- A bright chrome accent on each black shoulder of a toy robot. It should read as a big machine fastening, though it fastens nothing.
- It sits on a flat round seat, 17.4 mm across, on the ABS arm.
- In the seat's middle is a hole 6.0 mm across, right through a wall 2.6 mm thick. Behind it 1.7 mm is free.
- It may stand up to 4 mm proud.
- Little fingers will pick at it, and it must not come off.
- The chrome must show no sink marks.
- 100,000 a year, the same for left and right.

Since it only has to look like a bolt, I make it an ABS moulding, metallised like other bright toy parts and cemented into the arm.

The disc covers the whole seat at 17.4 mm. Its edge is only 0.6 mm high and then slopes in, which leaves little for a fingernail. On top stands a hexagon with a shallow slot across it. The total height is 2.8 mm.

A peg 5.9 mm across and 3 long goes into the hole, with 0.1 mm for cement, and its end reaches 0.4 mm past the wall. A solid peg that thick would draw a sink mark into the chrome right above it, so it is cored from below and has walls a little over 1 mm. The piece is symmetrical about its peg, so one cap serves both arms.

The part in OpenSCAD (millimetres):

```openscad
// Shoulder cap.

$fn = 96;

PLAY = 0.1;  // the peg is this much thinner than its hole, for cement
LEAD_IN = 0.3;
CAP_H = 1.9;
CAP_HEX_R = 5.5;
CAP_HEX_H = 0.9;
CAP_SLOT = 1.4;
CAP_D = 17.4;
CAP_PEG = 6;
eps = 0.01;

// A hexagonal head on z = 0, its flats leaning in by draft degrees.
module hex_head(radius, height, draft) {
    slope = tan(draft) / cos(30);
    translate([0, 0, -eps])
        cylinder(h = height + eps, r1 = radius + eps * slope, r2 = radius - height * slope, $fn = 6);
}

// The pin that cores a hole: of that diameter at its end, and wider toward its open start.
module core_pin(start, end, diameter, draft) {
    length = end - start + eps;
    translate([0, 0, start - eps])
        cylinder(h = length, r1 = diameter / 2 + length * tan(draft), r2 = diameter / 2);
}

module shoulder_cap() {
    r = CAP_D / 2;
    peg_r = (CAP_PEG - PLAY) / 2;
    difference() {
        union() {
            rotate_extrude()
                polygon([[0, 0], [r, 0], [r, 0.6], [r - 2.4, CAP_H], [0, CAP_H]]);
            translate([0, 0, CAP_H])
                hex_head(CAP_HEX_R, CAP_HEX_H, 15);
            rotate_extrude()
                polygon([[0, 0.5], [0, -3], [CAP_PEG / 2 - LEAD_IN, -3], [peg_r, -2.6], [peg_r, 0.5]]);
        }
        translate([-r, -CAP_SLOT / 2, CAP_H + 0.4])
            cube([CAP_D, CAP_SLOT, 1.6]);
        core_pin(-3, 0.6, CAP_PEG - 2.6, 2);
    }
}

shoulder_cap();
```
